The glowing body of a child's night light surrounds a ring of twelve LEDs that face down at 53 mm above the table, on a 26 mm radius, and must spread their light evenly. Heights are from the table, x and y from the centre line, y to the rear: a frame floor lies above at 54 mm and can bend down a few tenths under a 30 N hand, its skirt 91.2 by 81.2 mm inside; below, the foot's collar, 62 mm square over its 0.5 mm cloth with 13 mm corners and cut flat at the rear at y = 29.2, has its rim at 9.8 mm, and its 7.6 mm tubes on a 40 mm square end at 10 mm with 5 mm spigots up to 11.6 mm, and the core's screw bosses press down at 12 mm. It goes on from below, before the foot, past a 35 mm round speaker outlet and a port unit 28.6 mm wide to y = 27.9 with a 13 mm wide housing to y = 29.2; the foot's 3 mm post at (-10, -23.5) then passes up through it, and it must leave room behind the housing for a plug grip whose top is at 10 mm; 20,000 a year.

Even light asks for distance and a constant wall. The body is 90 by 80 mm at the bottom, which puts its front wall 12 mm from the LEDs' centres, and the side walls are an even 2.3 mm. Opal PC scatters the light and stands a child's knocks. It is injection moulded, with the sprue inside the foot, away from the lit faces.

The sides widen upward by 0.5 degree for release, and the lower edge has a 14 mm radius. The rim ends at 53.6 mm, 0.4 mm under the frame, so it helps only when a heavy hand bends the frame down.

The 2 mm floor is clamped between tubes and core. It has a flat seat 61 mm wide, cut off at the port so that the plug's grip passes. One opening combines a 35.4 mm circle with the port's stepped outline, and so fits one way only. Holes of 5.4 and 3.4 mm take spigots and post.

The part in build123d (millimetres):

```python
"""Diffuser."""

import functools
import math
from build123d import *

SHELL = 2.3  # side walls
WALL = 2  # floor
DRAFT = 1
LEAST_DRAFT = 0.5
PLAY = 0.2  # a side, between mouldings
FIT = 2 * PLAY  # on a diameter
LEAD_IN = 0.4
BODY_W = 90
BODY_D = 80
BODY_CORNER = 16
BODY_EDGE = 14
BODY_Z = 10
BODY_FLOOR_Z = BODY_Z + WALL
RIM_GAP = 0.4  # under the frame's floor, which a heavy hand bends down on the rim
COLLAR_W = 62
COLLAR_CORNER = 13
COLLAR_DRAFT = 3
CLOTH = 0.5
FOOT_SCREWS = 40  # square pattern
FOOT_SPIGOT = 5
FOOT_KEY_AT = (-10, -23.5)
FOOT_KEY = 3
PANEL_OUT_Y = 29.2
PORT_W = 28.4
PORT_REAR_Y = 27.8
BAY_W = PORT_W + 3 * PLAY
SADDLE_W = 13
SNOUT_D = 35
FRAME_Z = 54  # underside of the floor
GUSSET = 4.5


def slope(degrees):
    return math.tan(math.radians(degrees))


def corners(width, depth, y=0):
    return [(sx * width / 2, y + sy * depth / 2) for sy in (-1, 1) for sx in (-1, 1)]


FOOT_SPOTS = corners(FOOT_SCREWS, FOOT_SCREWS)


def level(z, down=False):
    return Plane((0, 0, z), x_dir=(1, 0, 0), z_dir=(0, 0, -1 if down else 1))


def tub(width, depth, corner, rim_z, end_z, edge, draft):
    """A drafted block with round corners that narrows from its rim to its end, where the edge is rounded."""
    with BuildPart() as block:
        with BuildSketch(level(rim_z, end_z < rim_z)):
            RectangleRounded(width, depth, corner)
        extrude(amount=abs(end_z - rim_z), taper=draft)
        if edge:
            fillet(block.edges().group_by(Axis.Z)[0 if end_z < rim_z else -1], edge)
    return block.part


def pins(spots, d, root_z, tip_z, draft=DRAFT, mode=Mode.ADD, lead=0, blend=0):
    """Drafted bosses or cored holes, d across at the root. lead chamfers a boss's tip or a hole's mouth; blend rounds a boss's root or a hole's floor."""
    length = abs(tip_z - root_z)
    root, tip = d / 2, d / 2 - length * slope(draft)
    if not lead:
        flank = [(root, 0), (tip, length)]
    elif mode == Mode.ADD:
        flank = [(root, 0), (tip, length - lead), (tip - lead, length)]
    else:
        flank = [(root + lead, 0), (root, lead), (tip, length)]
    way = math.copysign(1, tip_z - root_z)
    pin = turned([(0, root_z), *[(r, root_z + way * z) for r, z in flank], (0, tip_z)])
    with Locations(*spots):
        add(pin, mode=mode)
    if blend:
        r, z = (root, root_z) if mode == Mode.ADD else (tip, tip_z)
        rims = [e for e in edges().filter_by(GeomType.CIRCLE) if math.isclose(e.radius, r, abs_tol=0.001)]
        fillet([e for e in rims if any(math.dist(e.arc_center, (x, y, z)) < 0.001 for x, y in spots)], blend)


def turned(profile):
    """A body of revolution from (radius, z) corners."""
    with BuildPart() as body:
        with BuildSketch(Plane.XZ):
            with BuildLine():
                Polyline(*profile, close=True)
            make_face()
        revolve(axis=Axis.Z)
    return body.part


@functools.cache
def body_skin(inset=0, floor_z=None):
    rim_z = FRAME_Z - RIM_GAP
    less = inset - (rim_z - BODY_Z) * slope(LEAST_DRAFT)
    return tub(BODY_W - 2 * less, BODY_D - 2 * less, BODY_CORNER - less, rim_z, floor_z or BODY_Z + inset, BODY_EDGE - inset, LEAST_DRAFT)


with BuildPart() as diffuser:
    seat = COLLAR_W - 2 * CLOTH  # a flat seat over the collar
    add(tub(seat, seat, COLLAR_CORNER - CLOTH, BODY_FLOOR_Z, BODY_Z, 0, COLLAR_DRAFT))
    with Locations(Pos(0, PANEL_OUT_Y, BODY_Z) * Rot(X=-COLLAR_DRAFT)):  # it stops at the port panel, clear of the plug's grip
        Box(COLLAR_W, GUSSET, 2 * GUSSET, align=(Align.CENTER, Align.MIN, Align.CENTER), mode=Mode.SUBTRACT)
    add(body_skin())
    add(body_skin(SHELL, BODY_FLOOR_Z), mode=Mode.SUBTRACT)
    chamfer(diffuser.faces().sort_by(Axis.Z)[-1].outer_wire().edges(), LEAD_IN)
    # The opening passes the port board and fits the speaker ring one way only; holes for the foot's spigots and its post
    with BuildSketch(level(BODY_Z)):
        Circle(SNOUT_D / 2 + PLAY)
        RectangleRounded(BAY_W, PORT_REAR_Y + 1.5 * PLAY, 1, align=(Align.CENTER, Align.MIN))
        RectangleRounded(SADDLE_W + FIT, PANEL_OUT_Y + PLAY, 0.5, align=(Align.CENTER, Align.MIN))
    extrude(amount=2 * WALL, mode=Mode.SUBTRACT)
    pins(FOOT_SPOTS, FOOT_SPIGOT + FIT, BODY_Z, BODY_FLOOR_Z, 0, Mode.SUBTRACT, LEAD_IN / 2)
    pins([FOOT_KEY_AT], FOOT_KEY + FIT, BODY_Z, BODY_FLOOR_Z, 0, Mode.SUBTRACT, LEAD_IN)

result = diffuser.part
```
